This body holds an optical encoder together. Lines 0.033 mm apart are read across a gap of 0.08 mm, so position matters more than strength. Datum is the front face; depths run rearward. 30,000 a year.

- Two bearings, 19 x 5 mm, from 1.5 and 7.5, bonded in.
- Glass disc, 29 mm across, from 14.5 to 15.5, turning.
- Glass mask, 6 mm wide and 8 mm long radially, centred at radius 15.2, at 90°, front face at 15.58.
- Diode, 4.7 mm with a 5.4 mm rim, at radius 13.1, at 90°, shining rearward, rim at 6.8 to 7.2; two wires leave outward at the front.
- Board, 39 mm across, at 17.5, three M2 at radius 16.8, at 60°, 180° and 300°.
- Spring ring, 23 to 33 mm across, on the front face, two M2 at radius 14, at 135° and 315°. Between its screws it must flex freely.

Stay within 39.4 mm across: two M3 screws with 5.6 mm heads, which hold the spring ring's wings to the motor, pass the body from the rear at radius 22.5, at 45° and 225°.

The bearings' bore and the mask's seat are cut in one piece of 6061 bar, because a die casting would need the same cuts. The body is 39 mm across, like the board.

Both bearings share one 19.03 mm bore, turned in a single pass from the rear, so they line up; the 0.03 mm is for the adhesive. A front lip stops the first one. Behind them the bore opens to 30 mm, for the disc.

The mask lies on a ledge milled into the rim at 15.58 mm depth. A slot 6.1 mm wide only guides it: 0.1 mm of play over 4.5 mm of slot wall lets it skew by 1.3°, or 0.022 mm for each millimetre of line, too much for lines 0.033 mm apart. So the mask is squared to the disc's track under a camera before its adhesive cures. Its inner half reaches over that track.

The diode drops into a 5.5 mm pocket from the front, its rim on a step at 7.2 mm. Only 0.8 mm of metal is left between that pocket and the bearing bore. A shallow slot leads its wires out.

The front face is cut back by 0.7 mm except for two 5 mm pads, so the spring ring touches only at its screws.

The model, in build123d:

```python
"""Encoder body. Z points forward from the front face, so depths are negative.

The flexure (the spring ring) stands on two pads at z = 0, so that its ring can give both ways.
Names that end in _AT are places on the motor's axis, counted from the motor's mounting face.
"""

import math
from build123d import *

LEAD_IN = 0.4
PITCH = {2: 0.4, 2.5: 0.45, 3: 0.5, 4: 0.7, 12: 1.5}
FRONT_L = 12
HOUSING_L = 54
REAR_AT = -FRONT_L - HOUSING_L
REAR_L = 10
REAR_PILOT_L = 4
REAR_BACK = REAR_L + REAR_PILOT_L
FLEX_AT = REAR_AT - REAR_BACK
FLEX_RISE = 4
FLEX_ANGLE = 45
FLEX_EAR_R, FLEX_PAD_D, FLEX_PAD_H = 14, 5, 0.7
EAR_ANGLES = (FLEX_ANGLE + 90, FLEX_ANGLE + 270)
ENCODER_AT = FLEX_AT - FLEX_RISE
ENCODER_D, ENCODER_L = 39, 17.5
ENCODER_BEARING, GLUE_PLAY = (10, 19, 5), 0.03  # 6800
SHIM_T = 1  # between the inner rings; chosen in steps of 0.02, it sets the reading gap
ENCODER_LIP_D, ENCODER_LIP_T = 17, 1.5
DISC_ROOM_D, DISC_ROOM_FLOOR = 30, 13
ENCODER_TAP_DEPTH, ENCODER_DRILL_DEPTH = 4.5, 6
BOARD_SCREW_R, BOARD_ANGLES = 16.8, (60, 180, 300)
TRACK_R, TRACK_ANGLE = 13.1, 90
LED_HOLE, LED_HOLE_L, LED_POCKET_D, LED_POCKET_L = 4.8, DISC_ROOM_FLOOR + 0.3, 5.5, 7.2
LED_SLOT_W, LED_SLOT_DEPTH = 4, 2
HUB_AT = -81.5
HUB_COLLAR_L = 1
HUB_FLANGE_T = 1
HUB_COLLAR = HUB_AT - ENCODER_AT + ENCODER_LIP_T + 2 * ENCODER_BEARING[2] + SHIM_T
DISC_T = 1
DISC_AT = HUB_AT - HUB_COLLAR - HUB_COLLAR_L - HUB_FLANGE_T
READING_GAP = 0.08  # from disc to mask; the lines are 0.033 apart
MASK_SLOT_W = 6.1
MASK_AT = DISC_AT - DISC_T - READING_GAP


def tan(degrees):
    return math.tan(math.radians(degrees))


def polar(r, degrees):
    return r * math.cos(math.radians(degrees)), r * math.sin(math.radians(degrees))


def half_section(*points):
    """A section of (radius, z) points, to be revolved about Z."""
    with BuildSketch(Plane.XZ) as section:
        Polygon(*points, align=None)
    return section.sketch


def blind_hole(d, depth, drilled, drill_d):
    """A tapped hole from z = 0 downward, with the tap drill's run-on and its 140 degree point."""
    with BuildPart() as hole:
        revolve(half_section((0, 0), (d / 2, 0), (d / 2, -depth), (drill_d / 2, -depth), (drill_d / 2, -drilled), (0, -drilled - drill_d / 2 * tan(20))), Axis.Z)
    return hole.part


def tapped(d, depth, drilled):
    return blind_hole(d, depth, drilled, d - PITCH[d])


edge = FLEX_PAD_H + LEAD_IN
r, seat_r = ENCODER_D / 2, (ENCODER_BEARING[1] + GLUE_PLAY) / 2
with BuildPart() as body:
    revolve(half_section((ENCODER_LIP_D / 2, 0), (r - edge, 0), (r, -edge), (r, LEAD_IN - ENCODER_L), (r - LEAD_IN, -ENCODER_L), (DISC_ROOM_D / 2, -ENCODER_L), (DISC_ROOM_D / 2, -DISC_ROOM_FLOOR),
                         (seat_r + LEAD_IN, -DISC_ROOM_FLOOR), (seat_r, LEAD_IN - DISC_ROOM_FLOOR), (seat_r, -ENCODER_LIP_T), (ENCODER_LIP_D / 2, -ENCODER_LIP_T)), Axis.Z)
    with BuildSketch():
        Circle(r)
        with PolarLocations(FLEX_EAR_R, 2, EAR_ANGLES[0]):
            Circle(FLEX_PAD_D / 2, mode=Mode.SUBTRACT)
    extrude(amount=-FLEX_PAD_H, mode=Mode.SUBTRACT)
    with PolarLocations(TRACK_R, 1, TRACK_ANGLE):  # the diode's seat, and a slot for its wires
        CounterBoreHole(LED_HOLE / 2, LED_POCKET_D / 2, LED_POCKET_L, LED_HOLE_L)
        Box(r, LED_SLOT_W, LED_SLOT_DEPTH, align=(Align.MIN, Align.CENTER, Align.MAX), mode=Mode.SUBTRACT)
        with Locations((0, 0, MASK_AT - ENCODER_AT)):  # the ledge that holds the mask parallel to the disc, at the reading gap
            Box(r, MASK_SLOT_W, ENCODER_L, align=(Align.MIN, Align.CENTER, Align.MAX), mode=Mode.SUBTRACT)
    with Locations(*[polar(FLEX_EAR_R, a) for a in EAR_ANGLES], *[Location((*polar(BOARD_SCREW_R, a), -ENCODER_L), (180, 0, 0)) for a in BOARD_ANGLES]):
        add(tapped(2, ENCODER_TAP_DEPTH, ENCODER_DRILL_DEPTH), mode=Mode.SUBTRACT)

result = body.part
```
